This is the point of a grapple's tine: it digs into metal scrap and takes the wear. Measure outward and down from the tine's pivot, which lies 21 mm from the grapple's axis.

- The tine ends in a level face 26 mm below the pivot. The steel there runs from 47 to 53.8 mm outward. Its inner 1 mm is a shell 12.6 mm wide; behind that is a hollow spine 9.5 mm wide.
- The tine swings 72° inward to close. Five tines, 72° apart, must then bring their points to within 1 mm of each other without touching.
- At most 34 N acts at the point, from any side.
- The surroundings are wet, gritty and abrasive.
- 1,000 a year.

Wear sizes this piece, not strength: 34 N pressed straight on a point of 1.6 by 4.5 mm is under 5 MPa, and from the side it bends the taper with under 6 MPa. So I use a solid block, cut by laser from 8 mm stainless 304 and welded across the end of the tine. It covers the whole end face and closes the hollow spine.

Seen from the front it tapers from 12.6 mm, the shell's width, to 1.6 mm over a length of 9.5 mm. Closed, its inner corner comes to 1.8 mm from the grapple's axis. A fifth of the circle offers 1.3 mm to each side there and the point takes 0.8 mm, so neighbours stop about 0.8 mm apart.

The inner face stays flat, in line with the shell, so that scrap slides in. The outer face is ground to a slope, from 8 mm thick to 4.5 mm at the point, which helps it to dig.

The model, in build123d:

```python
"""Tine tip.

The origin is the middle of the point's inner edge, 47 mm outward and 35.5 mm down from the tine's pivot.
x runs across the tine, y up and z outward.
"""

from build123d import *

TIP_H, TIP_T, TIP_W, POINT_T, POINT_W = 9.5, 8, 12.6, 4.5, 1.6


def tip_outline():
    with BuildSketch() as arrow:
        Polygon((-POINT_W / 2, 0), (POINT_W / 2, 0), (TIP_W / 2, TIP_H), (-TIP_W / 2, TIP_H), align=None)
    return arrow.sketch


with BuildPart() as tip:
    extrude(tip_outline(), TIP_T)
    with BuildSketch(Plane.YZ):  # the outer face slopes to the point
        Polygon((0, POINT_T), (TIP_H, TIP_T), (0, TIP_T), align=None)
    extrude(amount=TIP_W, both=True, mode=Mode.SUBTRACT)

result = tip.part
```
